A robot finger may rock 5° to each side, and springs must bring it back to the middle without free play. They work in pairs: two equal leaves lie foot on foot and hold a 3 mm pin between their free ends. The pin is parallel to their length and moves with the finger, 10 mm from the rocking axis.

Take x = 0 at the middle of the pin's contact, which is about 1.4 mm long. The frame's seat for the lower foot runs from 22.5 to 30.6 mm away from there, with two M2 threads on the centre line at 24.3 and 28.3 mm. The seat lies 2.95 mm below the pin's axis. There is 9.3 mm of free width, centred on the threads.

Each direction should have a stiffness of about 13 N m/rad. The finger strikes its stop often, so the leaf must stand full travel for good. Sixty leaves a year, in dry indoor air.

At 10 mm from the axis, 13 N m/rad means 130 N/mm at the pin. The pin travels 10 × sin 5° = 0.87 mm, so the leaf sees about 120 N.

The foot must be 2.95 mm thick, to bring the joint between the two feet level with the pin. A blade of that thickness would be far too stiff. So the part is milled from 420 with a thinner blade and then hardened; bent strip couldn't give both thicknesses.

The blade is 8.5 mm wide and tapers from 1.7 mm at the root to 0.9 mm at the tip, which spreads the bending along it. Near the root the stress is 120 × 20 / (8.5 × 1.65² / 6) = 620 MPa, about half the yield of this steel at 48 HRC. But this stress comes and goes with every stroke, so fatigue decides: it swings 310 MPa to each side of a mean of 310. With a tensile strength of about 1600 MPa, a milled face stands a swing of about 440 × (1 − 310 / 1600) = 355 MPa for good. That is enough by only 15%, so mill marks across the blade must be polished out. A blend of 4 mm radius leads into the foot and keeps the bending away from the screw holes.

A level land meets the pin. Two leaves leave 2.9 mm for a 3 mm pin, so both press on it in the middle position.

The model, in build123d:

```python
"""Leaf. A tapered blade on a thick foot, which takes the screws and keeps the bending away from their holes."""

import math
from collections import namedtuple
from build123d import *

LEAF_GAP = 2.9
LEAF_WIDE, LEAF_FOOT, LEAF_TIP, LEAF_ROOT, LEAF_END = 8.5, 2.95, 0.8, -22.5, -30.6  # the two feet lie on each other
BLADE_THICK, BLADE_START, BLADE_BLEND, BLADE_LAND = (1.7, 0.9), -20.8, 4, 1.8  # at its root and its tip; the pin bears on the level land
LEAF_SCREWS = (-24.3, -28.3)
Bore = namedtuple("Bore", "kind d at way depth")
PITCH = {2: 0.4, 2.5: 0.45, 3: 0.5}
CLEAR = {2: 2.2, 2.5: 2.7, 3: 3.4, 6: 6.6}
LEAD_IN, DOWEL_FLOOR, DRILL_POINT = 0.3, 0.6, 140
Z = Vector(0, 0, 1)
UP = (Align.CENTER, Align.CENTER, Align.MIN)
CUT = Mode.SUBTRACT


def pilot(d):
    """The drill that goes before a reamer."""
    return round(d - (0.1 if d < 3.5 else 0.2), 1)


def drill(holes):
    """Cuts holes: "plain", "flat" bottomed, a blind "tap" or a "thread" right through, "ream" right through,
    a blind reamed "dowel" hole, a bored "seat" with a flat floor, or a 90 degree "sink"."""
    for kind, d, at, way, depth in holes:
        with Locations(Plane(at, z_dir=way)):
            if kind == "sink":
                Cone(d / 2, d / 2 - depth, depth, align=UP, mode=CUT)
                continue
            Cylinder(d / 2, depth, align=UP, mode=CUT)
            if kind == "tap":
                Cylinder((d - PITCH[d]) / 2, depth + 2 * PITCH[d], align=UP, mode=CUT)
            if kind == "dowel":
                Cylinder(pilot(d) / 2, depth + DOWEL_FLOOR, align=UP, mode=CUT)
                with Locations((0, 0, depth + DOWEL_FLOOR)):
                    Cone(pilot(d) / 2, 0, pilot(d) / 2 / math.tan(math.radians(DRILL_POINT / 2)), align=UP, mode=CUT)
            if kind in ("ream", "dowel", "seat"):
                Cone(d / 2 + LEAD_IN, d / 2, LEAD_IN, align=UP, mode=CUT)


def outline(corners, plane=Plane.XY):
    """A sketch through corners (u, v), or (u, v, radius) where a corner is rounded."""
    with BuildSketch(plane) as sketch:
        with BuildLine():
            Polyline([c[:2] for c in corners], close=True)
        make_face()
        for corner in corners:
            if len(corner) == 3:
                fillet(sketch.vertices().sort_by_distance((*corner[:2], 0))[0], corner[2])
    return sketch.sketch


LEAF_HOLES = [Bore("plain", CLEAR[2], (x, 0, LEAF_FOOT), -Z, LEAF_FOOT) for x in LEAF_SCREWS]

(root, tip), land = BLADE_THICK, LEAF_FOOT - LEAF_GAP / 2
side = outline([(LEAF_END, 0), (BLADE_START, 0), (LEAF_TIP, land - tip), (LEAF_TIP, land), (LEAF_TIP - BLADE_LAND, land),
                (BLADE_START, root, BLADE_BLEND), (LEAF_ROOT, LEAF_FOOT), (LEAF_END, LEAF_FOOT)], Plane.XZ)
with BuildPart() as leaf:
    extrude(side, LEAF_WIDE / 2, both=True)
    drill(LEAF_HOLES)

result = leaf.part
```
